- Keeps the wheels of a robot controller in line on a raised stand.
- The controller weighs 63 kg and has four wheels, 50 mm in diameter and 24 mm wide. Axles are 468 mm apart, and the wheels of one side run in one track.
- The stand's deck is 3 mm steel sheet, 630 mm long in the rolling direction. The track is welded onto it, midway between its ends.
- The controller's underside is 30 mm above the surface its wheels roll on.
- End stops, 26 mm wide and 10 mm thick, are added later; they stand upright in the track, their inner faces 260 mm from its middle.
- Dry floor area beside a welding cell.
- Yearly need: 80.

A shallow channel guides a wheel on both sides and stiffens the thin deck as well. Each wheel brings only 63 × 9.81 / 4 = 155 N, so 3 mm S235 is ample.

The blank is cut by laser and bent up twice, to 40 mm outside width and 20 mm height. That leaves 34 mm inside. The bends have a 3 mm inner radius, so the flat floor is 28 mm wide: the 24 mm wheel rolls on flat metal, and the 26 mm stops fit between the bends.

The sides rise 17 mm above the floor and pass 13 mm under the controller. A length of 620 mm keeps the channel 5 mm inside each end of the deck. It also leaves about 40 mm behind each stop for welding.

CAD program (CadQuery, mm):

```python
"""Wheel track."""

import cadquery as cq

STAND_SIZE = (700, 805)
TRACK_T = 3

length = STAND_SIZE[0] - 80
width, height = 40, 20
bend_radius = 3  # inside the bends

channel = (
    cq.Workplane("XY")
    .workplane(offset=TRACK_T)
    .box(length, width - 2 * TRACK_T, height - TRACK_T, centered=(True, True, False))
    .edges("|X and <Z")
    .fillet(bend_radius)
)

track = (
    cq.Workplane("XY")
    .box(length, width, height, centered=(True, True, False))
    .edges("|X and <Z")
    .fillet(bend_radius + TRACK_T)
    .cut(channel)
)

result = track
```
